Operators of a small press sit facing its ram, which comes down 30 mm at every stroke. A coloured plate on the ram's front should warn them of it. The flat of that front is 83.6 mm wide. Measured up from the ram's foot, it is free from 19.2 mm, where a clamp ends, to 111 mm, the ram's top. The surface is painted iron, and nothing else touches the plate. It rides up and down about two million times a year, near grease and fingers, and must have no sharp corners. We build 600 presses a year, with one plate on each.

Nothing loads this plate but its own movement, so it can be thin and light: 0.5 mm of 5052 aluminium, which does not rust where the paint is scratched. At 60 x 79 mm it weighs about 6 g, and adhesive holds that easily without holes in the ram.

The size fills most of the free face, yet leaves about 12 mm at each side and 13 mm of height to spare, so it can be placed by eye. The corners have a 2 mm radius so that they neither scratch nor lift. It is laser-cut flat, which needs no die, and painted.

The model, in FreeCAD:

```python
"""Warning plate."""

import FreeCAD as App
import Part
from FreeCAD import Vector

WARNING_W = 60
WARNING_H = 79
THICKNESS = 0.5
RADIUS = 2

plate = Part.makeBox(WARNING_W, WARNING_H, THICKNESS, Vector(-WARNING_W / 2, -WARNING_H / 2, 0))
corners = [e for e in plate.Edges if abs(e.BoundBox.ZLength - THICKNESS) < 0.01]
result = plate.makeFillet(RADIUS, corners)

Part.show(result)
```
